This plate joins a removable round container to two uprights on a school bench stand. x is forward.

The uprights are 3 mm thick, at y = ±19. Each has a flat shoulder from x = -4.5 to 18.3 for the plate to sit on. A tab rises from it, x = -4.5 to 7, with a nose that reaches forward to x = 15, its underside 3.15 mm above the shoulder. The plate must go on from above and end up under both noses without tools.

The container is 50 mm in diameter, centred at x = 37, y = 0. It slides in from the front. Its 54 mm flange rests on the plate, and ridges on its sides pass 3 mm below the flange. A latch then holds it to the uprights.

Someone may press on the container with 30 N. 200 a year, indoors.

The noses and the ridges both call for a flat sheet 3 mm thick. I cut it by laser from plywood, with the face grain running fore and aft, along the two arms that hold the container.

Each slot is 19.8 x 3.3 mm, just longer than the 19.5 mm from the tab's rear to the tip of its nose. The plate drops over, then slides 8 mm back until the slot's front end meets the tab at x = 7. Solid plate then lies under the nose. The container's latch stops it from sliding out again.

The front is a fork 50.4 mm wide, 0.2 mm clear on each side, so the container slides in without springing the arms. They run 14 mm past its centre, with 0.6 mm lead-ins at the mouth.

At 58 mm overall width, the arms are 3.8 mm at their narrowest, and 2.2 mm of wood is left behind each slot. Both need testing under the 30 N.

The model, in build123d:

```python
"""Top plate."""

from build123d import *

PLY = 3  # set to each batch of sheet as measured
SLOT_PLAY = 0.3  # across a slot that takes a plywood tab
UPRIGHT_GAP = 35
UPRIGHT_Y = (UPRIGHT_GAP + PLY) / 2
TAB_REAR = -4.5
TAB_FRONT = 15
HOOK_NOSE = 8
LEAD_IN = 0.6  # at the mouth of the fork
TOP_REAR, TOP_HALF, TOP_CORNER_R = -15, 29, 6
FORK_PAST = 14  # the arms' length beyond the cup's centre
FORK_PLAY = 0.2
FORK_TIP_R = 3
CUP_X = 37
CUP_D = 50


def span(x0, x1, y0, y1):
    """The corners of a rectangle between two x and two y."""
    return [(x0, y0), (x1, y0), (x1, y1), (x0, y1)]


seat_r, tip_x = CUP_D / 2 + FORK_PLAY, CUP_X + FORK_PAST
neck, slot = TAB_FRONT - HOOK_NOSE, TAB_FRONT - TAB_REAR + SLOT_PLAY
with BuildPart() as plate:
    with BuildSketch() as outline:
        Polygon(span(TOP_REAR, tip_x, -TOP_HALF, TOP_HALF), align=None)
        fillet(outline.vertices().group_by(Axis.X)[0], TOP_CORNER_R)
        fillet(outline.vertices().group_by(Axis.X)[-1], FORK_TIP_R)
        # the fork
        with Locations((CUP_X, 0)):
            Circle(seat_r, mode=Mode.SUBTRACT)
        Polygon(span(CUP_X, tip_x, -seat_r, seat_r), align=None, mode=Mode.SUBTRACT)
        chamfer([v for v in outline.vertices().group_by(Axis.X)[-1] if abs(v.Y) < seat_r + 0.01], LEAD_IN)
        # the slots, which drop over the hooks
        with Locations(*[(neck - slot / 2, side * UPRIGHT_Y) for side in (-1, 1)]):
            Rectangle(slot, PLY + SLOT_PLAY, mode=Mode.SUBTRACT)
    extrude(amount=PLY)

result = plate.part
```
